- Job: hold a door's bar handle off the door. Each handle has two of these, and each machine two doors, so 600 are needed a year.
- Door: clear acrylic, 5 mm, with a 4.5 mm hole.
- Bar: aluminium, 12 mm round, with a flat-bottomed seat 10.1 mm across and 3 mm deep for each post, and an M4 thread at the seat's centre.
- One M4 screw from inside the door pulls door, post and bar together.
- At least 28 mm must stay free between door and bar for gloved fingers, but the bar may not stand out more than 50 mm in all.
- A magnetic catch holds the door with 30 N.
- The post is in plain view beside the bar, which is black.

The screw does the holding, so the post is a plain spacer: a tube turned from 6061 bar and anodised black like the handle.

Its 10 mm outside fits the bar's 10.1 mm seat. The seat keeps the bar from rocking, so a single screw is enough at each end. The bore is 4.5 mm, free for M4.

The length is 35 mm. With 3 mm of it in the seat, 32 mm stays free for fingers, and the bar's far side is 44 mm from the door.

Both ends are alike, with 0.3 mm chamfers, so the post cannot be fitted the wrong way round. The flat end face spreads the screw's pull over about 53 mm² of acrylic, and its chamfer keeps the outer edge from digging in. The bore's edges are drawn sharp, and one lies at the rim of the door's hole, where a burr could start a crack: both must be broken by 0.2 mm, which still leaves about 50 mm².

CAD program (CadQuery, mm):

```python
"""Handle post."""

import cadquery as cq

SHELL_X = 464
HANDLE_X = 502
HANDLE_D = 12
HANDLE_SINK = 3

HANDLE_POST_L = HANDLE_X - HANDLE_D / 2 + HANDLE_SINK - SHELL_X

post = (
    cq.Workplane("XY")
    .circle(10 / 2)
    .extrude(HANDLE_POST_L)
    .edges("%CIRCLE")
    .chamfer(0.3)
    .faces(">Z")
    .workplane()
    .hole(4.5)
)

result = post
```
